A walking robot's end leg wheels need twelve foot blocks a year, each spreading the load of one spoke over a soft sole. Taking the wheel's axis as datum, the spoke is 25 mm wide, lies flat against the block's inner side, ends at 97 mm radius and has 2.2 mm holes on its centre line at 75 and 85 mm; the sole is a pad 62 mm long, 12 mm wide and 5 mm thick that sits square across the spoke and must run at 105 mm radius. Another wheel passes 33 mm outside the spoke's face, a landing can put 70 N on one end of the sole, and the ground is dry floor, blocks or gravel.

The sole's running radius puts the block's outer face at 100 mm. I make that face 66 mm long, so the 62 mm pad is backed to its ends, and 12 mm thick to match the pad's width, which keeps well clear of the passing wheel.

From there the block narrows to 12 mm at 60 mm radius. The taper saves wood where little load runs, yet leaves a long lap on the spoke for glue and both screws. The last 7 mm before the sole stay straight, so the toes do not end in a feather edge.

A landing on one end bends the block beside the spoke. There it is 32 mm deep, and 70 N at an 18.5 mm lever gives only 0.6 MPa; nearer the end the taper never lets it pass 0.8 MPa, so pine is ample with its grain along the 66 mm face. The grain must not run along the spoke: pine splits across it at 2 to 3 MPa, which leaves little for a knot or a hard landing. It is drilled and routed from a board, with 1 mm rounded corners.

The part in build123d (millimetres):

```python
"""End shoe."""

from build123d import *

WOOD_HOLE = 2.2
WHEEL_R = 105
SHOE_T = 12
SHOE_CORNER = 1
SOLE_T = 5
SHOE_R = WHEEL_R - SOLE_T
SHOE_SCREWS = (75, 85)
END_LEG = dict(nuts=0, root=15, tip=97, width=25, screws=21, gauge=11, shoe=66, heel=60, heel_width=12, toe=7)
SHOE_HOLES = [(r, 0) for r in SHOE_SCREWS]


def shoe_corners(leg):
    half = [(leg["heel"], leg["heel_width"] / 2), (SHOE_R - leg["toe"], leg["shoe"] / 2), (SHOE_R, leg["shoe"] / 2)]
    return [(r, -y) for r, y in half] + half[::-1]


leg = END_LEG

with BuildPart() as block:
    with BuildSketch() as outline:
        Polygon(*shoe_corners(leg), align=None)
        fillet(outline.vertices(), SHOE_CORNER)
    extrude(amount=SHOE_T)
    with Locations(SHOE_HOLES):
        Hole(WOOD_HOLE / 2)

result = block.part
```
